This member carries a fan across the middle of an air box. Datum: fan axis, at the member's upper face; y runs across the box.

The fan with its mount weighs about 5 kg, turns at up to 1,150 rpm, and bolts down with M5 screws at (±66, ±192); they are driven from above, with no access below. The member hangs at each end from sheet tabs on its upper face, with 3.3 mm holes at (±20, ±277.5). The box's walls are at y = ±286.5.

Two beams, 40 wide and 20 high, cross it at y = ±240. Their tops are at z = -1 and they are fixed at x = ±63. Flush deck plates begin at x = ±75.5. A V-shaped air baffle lies underneath, 37 mm down at x = ±75 and deeper towards the middle. Air must not pass between member and walls. 1,500 a year.

Stiffness matters more than strength, since the fan shakes at 19 Hz. I use a channel folded from 1 mm galvanised steel, 150 mm wide to meet the deck plates, with 34 mm flanges down. Its second moment is about 19,000 mm⁴, so 50 N in the middle of a 555 mm span sags it by only about 0.04 mm.

The beams have to cross just under the top sheet, so the flanges have windows 42 mm wide and 22 mm deep. These leave 12 mm of flange below each beam. They sit close to the hanging points, where the bending moment is small.

At both ends a 16 mm lip turns down against the box's wall and gives the sealant a face. The screws can't be held from below, so the four mount holes are 6.4 mm, for M5 clinch nuts pressed in beforehand. The remaining holes take 3.2 mm rivets.

The part in FreeCAD (millimetres):

```python
"""Bridge. The deck's middle: it carries the fan to the sheet tabs at its ends, which belong to two air guides and hang from the box's roof beside the long walls."""

import FreeCAD as App
import Part
from FreeCAD import Vector

SHEET, BEND_R = 1, 1
FOLD = SHEET + BEND_R  # from an outside face to the end of its bend
SETBACK = FOLD + 0.5  # flanges end this far short of a corner
RIVET_HOLE = 3.3
M5_CLINCH_HOLE = 6.4
WIDTH = 575
BEAM_Y = 240
DECK_LIP = 16
BEAM_W, BEAM_H = 40, 20
BRIDGE_L, BRIDGE_W, BRIDGE_H, BRIDGE_PLAY = WIDTH - 2 * SHEET, 150, 34, 0.5
MOUNT_PITCH = 132, 384  # a driver reaches these screws between the wheel's rim and the roof's opening
TAB_HOLE = 8
HANGER_PITCH = 40


def block(width, depth, length, top, radius):
    """A block along y, centred in x and y, with its two long top edges rounded."""
    box = Part.makeBox(width, length, depth, Vector(-width / 2, -length / 2, top - depth))
    edges = [e for e in box.Edges if e.CenterOfMass.z > top - 0.001 and abs(e.CenterOfMass.x) > 0.001]
    return box.makeFillet(radius, edges)


def channel(width, depth, length):
    """A bent sheet along y: its top at z = 0, its flanges down."""
    outside = block(width, depth, length, 0, FOLD)
    inside = block(width - 2 * SHEET, depth - SHEET, length, -SHEET, BEND_R)
    return outside.cut(inside)


def grid(x, y):
    return [Vector(i * x / 2, j * y / 2, 0) for i in (-1, 1) for j in (-1, 1)]


MOUNT_NUTS = grid(*MOUNT_PITCH)
BRIDGE_RIVETS = grid(BRIDGE_W - 24, 2 * BEAM_Y)
GUIDE_RIVETS = grid(HANGER_PITCH, 2 * (WIDTH / 2 - FOLD - TAB_HOLE))


def holes(fasteners, d):
    """The holes that these fasteners need."""
    return [Part.makeCylinder(d / 2, 7, p + Vector(0, 0, -4)) for p in fasteners]


along = channel(BRIDGE_W, BRIDGE_H, BRIDGE_L - 2 * SETBACK)
across = channel(BRIDGE_L, DECK_LIP, BRIDGE_W - 2 * SETBACK).rotated(Vector(0, 0, 0), Vector(0, 0, 1), 90)
bridge = along.fuse(across).removeSplitter()

# windows for the beams
window = Vector(2 * SETBACK, BEAM_W + 4 * BRIDGE_PLAY, SHEET + BEAM_H + 2 * BRIDGE_PLAY)
corner = Vector(-window.x / 2, -window.y / 2, -window.z)
windows = [Part.makeBox(window.x, window.y, window.z, p + corner) for p in grid(BRIDGE_W, 2 * BEAM_Y)]
bridge = bridge.cut(windows)

bridge = bridge.cut(holes(BRIDGE_RIVETS + GUIDE_RIVETS, RIVET_HOLE) + holes(MOUNT_NUTS, M5_CLINCH_HOLE))

result = bridge.removeSplitter()
Part.show(result)
```
